The middle of a kite's wing spar needs more metal on the inside of its lower wall. The spar is a box of 7075-T6 aluminium, 60 wide, 75 high and 2 thick, 4.8 m long and open at both ends. Its upper wall gets an equal area of metal.

Datum: mid-span and the spar's centre line.

- Bending peaks at 5.6 kN m, 1,370 mm either side of the middle, and falls to 2.6 kN m at 2,200 mm.
- Joining sleeves fill the box from 2,250 mm outward.
- Eight M8 bolts pass up through the wall at x = ±1,332 and ±1,408, y = ±16.
- Tips of 2.9 mm screws come 4.5 mm through the wall at x = ±672, ±768, ±1,426 and ±1,522, y = −10.
- The kite must hover, so every gram counts.
- Four a year.

The bare box would reach 5.6 kN m × 37.5 / 439,000 mm⁴ = 480 MPa, about the yield of 7075. A thicker box would carry the extra metal in its webs and out to its ends, where it does little. A flat bar puts it only where bending is high.

The bar is 54 × 4 mm of 7075-T6. With its counterpart above it brings the spar to about 230 MPa, and to about 300 through the M8 holes. It is 4,400 mm long. Past its end the bare box takes 2.6 kN m at 225 MPa, and 50 mm remain to the joining sleeves.

The width leaves 1 mm at each side, so the bar can be slid in with wet adhesive and pressed down. Eight 9 mm holes pass the bolts, and eight of 4.5 mm clear the screws' tips. It weighs 2.7 kg, sawn and drilled.

CAD program (CadQuery, mm):

```python
"""Spar cap. Both caps are laid in wet, and pressed on to the flanges by an air hose between them."""

import cadquery as cq

CLEAR = {3: 3.4, 4: 4.5, 5: 5.5, 6: 6.6, 8: 9, 10: 11, 12: 13.5, 16: 17.5, 20: 22, 24: 26}  # screw clearance holes


def grid(dx, dy, x=0, y=0):
    """Four points on a rectangle about x, y."""
    return [(x + i * dx / 2, y + j * dy / 2) for i in (-1, 1) for j in (-1, 1)]


def about(at, points):
    return [(at[0] + x, at[1] + y) for x, y in points]


SPAR_Y = -130
REAR_SPAR_Y = -290
BOOM_D = 60
STATION_T = 4
PYLON_X = 1560
JOINT_X = 2400
FENCE_X = 3590
PERCH_X, PERCH_RIB_T, PYLON_ARM = 785, 6, (40, 50, 3)
PYLON_HALF = PYLON_ARM[0] / 2 + STATION_T
BAYS = {"root": (BOOM_D / 2 + STATION_T, PERCH_X - PERCH_RIB_T / 2), "inner": (PERCH_X + PERCH_RIB_T / 2, PYLON_X - PYLON_HALF),
        "middle": (PYLON_X + PYLON_HALF, JOINT_X - STATION_T / 2), "outer": (JOINT_X + STATION_T / 2, FENCE_X - STATION_T / 2)}
FLAP_RIB_T = 6
FLAP_END = 1.3
SERVO_HUB = 4
SERVO_Y = -215
BALL_W = 8
HATCH_BOLTS = grid(96, 2 * (SERVO_Y - REAR_SPAR_Y), -37)
SERVO_BACK = FLAP_END + 2 * FLAP_RIB_T + BALL_W + SERVO_HUB  # the servo's face, from the bay's outer end
LUG_X = 1370
LUG_BOLTS = grid(76, 32)
SPAR_CAP_HALF = 2200
SPAR_CAP_W = 54
SPAR_CAP_T = 4


def hatch_screws(bay):
    return [(BAYS[bay][1] - SERVO_BACK + x, SERVO_Y + y) for x, y in HATCH_BOLTS]


def spar_pilots(y, *bays):
    return [(x, at - y) for bay in bays for x, at in hatch_screws(bay) if abs(at - y) < 20]


def both_sides(points):
    return [(side * x, y) for side in (-1, 1) for x, y in points]


LUG_HOLES = both_sides(about((LUG_X, 0), LUG_BOLTS))

result = (
    cq.Workplane("XY")
    .rect(2 * SPAR_CAP_HALF, SPAR_CAP_W)
    .pushPoints(LUG_HOLES)
    .circle(CLEAR[8] / 2)
    .pushPoints(both_sides(spar_pilots(SPAR_Y, "root", "inner")))
    .circle(CLEAR[4] / 2)
    .extrude(SPAR_CAP_T)
)
```
